We need the moving latch for the left end of a server's front cover. Datum: x right from the cover's middle, z up from mid-height, y back from its face.

- It slides 6 mm up in a box from x = -237.2 to -212.1 and z = ±18.3, closed by a cover at y = 22. The cover has slots 5 mm wide at x = -216.5, from z = 2.1 to 18.5 and from -15.9 to 0.5.
- The box's front slopes back 15° from x = -188, y = 0; its floor lies 2.7 mm behind that slope.
- The server's ear, y = 29 to 30.5, has slots at x = -216.5 for 4 mm parts. Lower edges to grip: z = 6 and -12, open 12.5 mm above.
- A 6 mm coil spring, 20 mm long at rest, stands at x = -223, y = 18.7 under the box's top and pushes down with 4 to 7 N.
- A button's two snap legs, 7 mm across x and 6 mm tall, enter 46.2 mm along the slope at z = -5.3 and grip 4 mm deep.

It must latch by itself on closing and hold 106 N. 40,000 a year.

Dry sliding under a light spring suggests acetal, injection moulded. The body is 30.6 mm tall in a 36.6 mm box, so the box itself sets the 6 mm stroke.

Two catches, 4 mm thick, pass through the ear. Each has a 6 mm shank and a 3.6 mm barb behind the lower edge, and lifting clears that edge by 2.5 mm. With 53 N on each, 5 mm off the shank's centre, the stress is about 15 MPa. Ramps of 38 degrees on the barbs lift the slider as the cover closes.

The front plate is 2.5 mm thick and follows the slope with 0.2 mm of play. Behind it the body is hollow between two runners. A collar 4 mm deep takes the button's legs. A 4 mm spigot, 10 mm long, keeps the spring upright.

Windows from the front let the mould form the barbs' catch faces and the front of the spigot without side cores.

CAD program (CadQuery, mm):

```python
"""Latch slider. Its face is the floor of the button's recess."""

from math import cos, radians, sin, tan
import cadquery as cq

HEIGHT = 43.2
PITCH = 7
COLUMN = PITCH * cos(radians(30))
KNEE_COLUMN = 31
KNEE, WING = KNEE_COLUMN * COLUMN, 15  # where the wings begin, and their slope
REAR = 24  # rear edge of the front cover's rim
WALL = 2
ROOT_R = 0.6
FINE_DRAFT = 0.5
FIT = 0.1
PLAY = 0.2
COVER_Y = REAR - WALL
FLOOR = 2.7  # the latch box's floor, under the wing's face
EAR_Y = 29
EAR_T = 1.5
KEEPER_Y = EAR_Y + EAR_T
HOOK_PITCH, BARB, SHUT_OFF = 18, 4, 0.5  # pitch of the catches, depth of their barbs, and margin of the steel that forms these
CATCH_X, CATCH_T, CATCH_H, CATCH_TOP, CATCH_END, RAMP = -216.5, 4, 6, 12.3, KEEPER_Y + 7, 38  # sliding catches and their lead-in
CATCH_TOPS = (CATCH_TOP, CATCH_TOP - HOOK_PITCH)
BUTTON_U, BUTTON_Z = -46.2, -5.3  # along the wing from its knee
BUTTON_W = 7
LEG_W = 6
LEG_SEAT = 4
SLIDER_Y, SLIDER_T, SLIDER_BOTTOM, SLIDER_TOP = 9.5, 2.5, -18.3, CATCH_TOP
SLIDER_OUT, SLIDER_IN, RUNNER, CATCH_CORE = -237, -212.3, 1.8, 2.8
SLIDER_FACE = FLOOR + PLAY
SPRING_X = -223
SPRING_Y = 18.7
SPRING_D = 6
SPRING_Z, SPIGOT_D, SPIGOT_L = -1.6, 4, 10  # it stands round a spigot of the slider and bears on the box's top
SKIRT = 1.6


def depth(y):
    """A workplane y behind the face, seen from the front; it extrudes forward."""
    return cq.Workplane("XZ", origin=(0, y, 0))


def wing(side, slope=WING):
    """The face of the left (-1) or right (1) wing, from its knee."""
    a = radians(side * slope)
    return cq.Plane(origin=(side * KNEE, 0, 0), xDir=(cos(a), sin(a), 0), normal=(sin(a), -cos(a), 0))


def behind(distance):
    """All the space further than this behind the left wing's face."""
    return cq.Workplane(wing(-1)).workplane(offset=-distance).rect(4 * HEIGHT, 4 * HEIGHT).extrude(-2 * HEIGHT)


def span(x0, x1, z0, z1):
    """The corners of a rectangle."""
    (x0, x1), (z0, z1) = sorted((x0, x1)), sorted((z0, z1))
    return [(x0, z0), (x1, z0), (x1, z1), (x0, z1)]


def prism(corners, y0, y1, taper=0):
    """A rectangle carried from depth y0 to y1, narrowing by the taper."""
    (x0, z0), _, (x1, z1), _ = corners
    inset = abs(y1 - y0) * tan(radians(taper))
    return (
        depth(y0)
        .polyline(corners)
        .close()
        .workplane(offset=y0 - y1)
        .polyline(span(x0 + inset, x1 - inset, z0 + inset, z1 - inset))
        .close()
        .loft()
    )


def drawn_in(run):
    """How far a finely drafted wall has drawn in after this run."""
    return run * tan(radians(FINE_DRAFT))


def slider_windows():
    """The slider is cored from the front under each barb, in each catch's root, and up to the middle of the spring's spigot."""
    half, beside = CATCH_T / 2 + SHUT_OFF, SPIGOT_D / 2 + SHUT_OFF
    windows = (
        depth(SLIDER_Y)
        .pushPoints([((CATCH_X - CATCH_T / 2 + SLIDER_IN) / 2, z - CATCH_H / 2) for z in CATCH_TOPS])
        .circle(CATCH_CORE / 2)
        .extrude(SLIDER_Y + WALL - COVER_Y, taper=FINE_DRAFT)
    )
    for z in CATCH_TOPS:
        window = prism(span(CATCH_X - half, CATCH_X + half, z - CATCH_H - BARB - SHUT_OFF, z - CATCH_H), SLIDER_Y, KEEPER_Y, FINE_DRAFT)
        windows = windows.union(window.faces(">Y").edges().fillet(ROOT_R / 2))
    return windows.union(
        prism(span(SPRING_X - beside, SPRING_X + beside, SPRING_Z - PLAY, SPRING_Z + SPIGOT_L + SHUT_OFF), SLIDER_Y, SPRING_Y, FINE_DRAFT)
    )


back, seat, shelf = COVER_Y - PLAY, SPRING_Z + drawn_in(SPRING_Y - SLIDER_Y), SPRING_X - SPRING_D / 2 - PLAY

# round the button's legs
collar = prism(
    span(SLIDER_OUT + 1, shelf, BUTTON_Z - LEG_W / 2 - SKIRT, BUTTON_Z + LEG_W / 2 + SKIRT), SLIDER_Y, back, FINE_DRAFT
).cut(behind(SLIDER_FACE + LEG_SEAT))

# runners, shelf, spigot and catches
slider = prism(span(SLIDER_OUT, SLIDER_IN, SLIDER_BOTTOM, SLIDER_TOP), SLIDER_Y, back, FINE_DRAFT)

# hollow between the two runners
hollow = (
    depth(back)
    .polyline(span(SLIDER_OUT + RUNNER, CATCH_X + CATCH_T / 2 - SHUT_OFF - PLAY, -HEIGHT, HEIGHT))
    .close()
    .extrude(back - SLIDER_Y, taper=FINE_DRAFT)
    .intersect(behind(SLIDER_FACE + SLIDER_T))
)
slider = slider.cut(hollow)

catches = cq.Workplane().newObject(
    [
        prism(span(CATCH_X - CATCH_T / 2, CATCH_X + CATCH_T / 2, z - CATCH_H - BARB, z), SLIDER_Y, CATCH_END, FINE_DRAFT).val()
        for z in CATCH_TOPS
    ]
)
slider = slider.union(catches)
plate = slider.faces(cq.selectors.ParallelDirSelector(wing(-1).zDir))
slider = (
    plate.edges()
    .filter(lambda e: SLIDER_BOTTOM + PLAY < e.Center().z < SLIDER_TOP - PLAY)
    .sort(lambda e: e.Center().z)
    .fillet(SHUT_OFF - FIT)
)
slider = slider.union(collar).union(prism(span(shelf, SLIDER_IN - 1, seat - WALL, seat), SLIDER_Y, back, FINE_DRAFT))
roots = slider.edges().filter(
    lambda e: abs(e.Center().y - back) < FIT
    and CATCH_X + CATCH_T / 2 - PLAY < e.Center().x < CATCH_X + CATCH_T / 2
    and e.Length() > CATCH_H
)
slider = roots.fillet(SHUT_OFF - FIT)

# lead-in ramps
for z in CATCH_TOPS:
    ramp = (
        cq.Workplane("YZ", origin=(CATCH_X, KEEPER_Y + 1, z - CATCH_H - BARB))
        .polyline([(0, 0), (2 * BARB, 0), (2 * BARB, 2 * BARB * tan(radians(RAMP)))])
        .close()
        .extrude(CATCH_T, both=True)
    )
    slider = slider.cut(ramp)

slider = slider.cut(slider_windows())
spigot = (
    cq.Workplane("XY", origin=(SPRING_X, SPRING_Y, SPRING_Z - 1))
    .circle(SPIGOT_D / 2)
    .extrude(SPIGOT_L + 1)
    .faces(">Z")
    .edges()
    .chamfer(ROOT_R)
)
slider = slider.union(spigot).intersect(behind(SLIDER_FACE))

# takes the button's legs
socket = (
    cq.Workplane(wing(-1))
    .workplane(offset=-SLIDER_FACE)
    .center(BUTTON_U, BUTTON_Z)
    .rect(BUTTON_W + FIT, LEG_W + FIT)
    .extrude(-LEG_SEAT)
)

result = slider.cut(socket)
```
